Two AA cells lie one above the other in a toy's battery box. This contact joins the plus end of one to the minus end of the other.

Datum: a point on the end wall, midway between the two cell axes.
- The axes are 7.7 mm above and below it. The cells' ends stand 5.25 mm off the wall.
- The plus nub is 5.1 mm across; the minus end is flat.
- Each cell is pushed in sideways from its own outer face of the box, so it arrives over the contact's far end. Either end may come first.
- The box is in two halves that close on the datum's level. A pocket across that joint, beside the datum, is 0.5 mm deep and 6.3 mm high, from 3.3 to 6.8 mm out. Its neck is 3.8 mm high.
- Contact force about 3 N, current up to 0.75 A.
- 50,000 a year, for indoor use.

Cells arrive across this contact, so its shape is decided by how they get past it. I stamp it from 0.2 mm spring steel 301, nickel plated for a clean contact, with a leaf 5 mm wide toward each cell.

Each leaf rises from the wall at 50°. The cells press it down to about 42°, with its crest 8.4 mm from the datum, which is well within the nub's span of 5.15 to 10.25 mm. Beyond the crest the free leaf falls away at 19° for 3.6 mm, to 4.9 mm off the wall. An incoming cell, whose end is 5.25 mm off, meets that slope and presses the leaf down, where a bare edge would catch it. The tip then turns toward the wall as a 2 mm strut, which touches before the leaf is overbent.

At 3 N the root bend carries 3 × 6.3 × 6 / (5 × 0.2²) = 570 MPa, which hard 301 strip stands.

The program draws the leaves as they are bent, free of the cells. With root bends of 42° each crest would stand just 5.25 mm off the wall, and touch its cell with no force at all. 3 N bends a leaf by 3 × 6.3² × 8.2 / (3 × 190,000 × 5 × 0.2³ / 12) = 0.5 mm. The tang has 0.3 mm of room to lift in its pocket, so the flat middle also bows off the wall between the two roots, which lie 2.1 mm to either side of the datum. That sinks each crest a further 3 × 6.3² × 2.1 / (190,000 × 5 × 0.2³ / 12) = 0.4 mm, 0.9 mm in all. So the root bends are 50°, which stands each free crest 6.1 mm off the wall. The cells press it down by 0.85 mm, which gives 3 × 0.85 / 0.9 = 2.8 N.

One tang, 6.1 mm over its barbs, lies in the 6.3 mm pocket. Closing the halves traps it, so it needs no pressing in. All bends have a 0.8 mm inner radius.

CAD program (build123d, mm):

```python
"""Layer bridge. Joins the upper layer of cells to the lower.

Drawn as it is bent, free of the cells. The origin is the datum on the wall:
x runs up and down through both cell axes, y out into the pocket, z from the wall toward the cells.
"""

import math
from build123d import *

CELL_L = 50.3
LEAF_T, LEAF_W, LEAF_R, LAND_W, TANG_W, TANG_FROM, TANG_TO = 0.2, 5, 0.8, 3.6, 5.6, 3.4, 6.7
TANG_BARB = 0.25
BARB_AT = 4.9
BARB_L = 1.2
LEAF_BACK = 30.4
LEAF_ANGLE = 42  # with the cells in
ROOT_ANGLE = 50  # as bent: the free crest stands 0.85 higher, which gives the contact force
RUN_OUT = 0.3
ENTRY_ANGLE, ENTRY_L, ENTRY_GAP = 27, 3.6, 0.6  # the layer bridge's leaves point at the covers, so each ends in a slope that leads a cell in
BOTTOM = (Align.CENTER, Align.CENTER, Align.MIN)


def outline(points, plane=Plane.XY):
    """A face through corner points, which looks along the plane's normal."""
    turn = sum(a[0] * b[1] - a[1] * b[0] for a, b in zip(points, points[1:] + points[:1]))
    with BuildSketch(plane) as face:
        Polygon(*(points if turn > 0 else points[::-1]), align=None)
    return face.sketch


def leaf_run():
    """The slanted length of a leaf whose crest lies on a cell's end."""
    a = math.radians(LEAF_ANGLE)
    return (LEAF_BACK - CELL_L / 2 - LEAF_T - (2 * LEAF_R + LEAF_T) * (1 - math.cos(a))) / math.sin(a)


def layer_bends():
    """The angle of each bend in a leaf of the layer bridge, and the length after it: a ramp up to the crest, the lead-in, and a strut."""
    strut = LEAF_BACK - CELL_L / 2 - LEAF_T - LEAF_R - ENTRY_L * math.sin(math.radians(ENTRY_ANGLE)) - ENTRY_GAP
    return [(ROOT_ANGLE, leaf_run()), (-LEAF_ANGLE - ENTRY_ANGLE, ENTRY_L), (ENTRY_ANGLE - 90, strut)]


def bent_strip(first, steps, width):
    """A strip that starts along +x and bends toward +z: a first length, then (angle, length) for each bend."""
    with BuildLine() as path:
        run, heading = Line((0, LEAF_T / 2), (first, LEAF_T / 2)), 0
        for angle, length in steps:
            heading += angle
            run = PolarLine(JernArc(run @ 1, run % 1, LEAF_R + LEAF_T / 2, angle) @ 1, length, heading)
    with BuildPart() as strip:
        with BuildSketch(Plane.YZ):
            with Locations((LEAF_T / 2, 0)):
                Rectangle(LEAF_T, width)
        sweep(path=path.wire())
    return strip.part.rotate(Axis.X, 90)


def tang_side():
    """One edge of the tang, with its barb, which lies free in the pocket."""
    half = TANG_W / 2
    return [(LAND_W / 2, TANG_FROM), (half, TANG_FROM), (half, BARB_AT), (half + TANG_BARB, BARB_AT), (half, BARB_AT + BARB_L), (half - 0.3, TANG_TO)]


strip = bent_strip(LAND_W / 2 + RUN_OUT, layer_bends(), LEAF_W)
leaves = (0, 180)
tangs = (1,)

side = [(LAND_W / 2, 0), *tang_side()]
with BuildPart() as part:
    Box(LAND_W, LEAF_W, LEAF_T, align=BOTTOM)
    for way in tangs:
        extrude(outline([(x, way * y) for x, y in side] + [(-x, way * y) for x, y in side[::-1]]), LEAF_T)
    for turn in leaves:
        add(strip, rotation=(0, 0, turn))

result = part.part
```
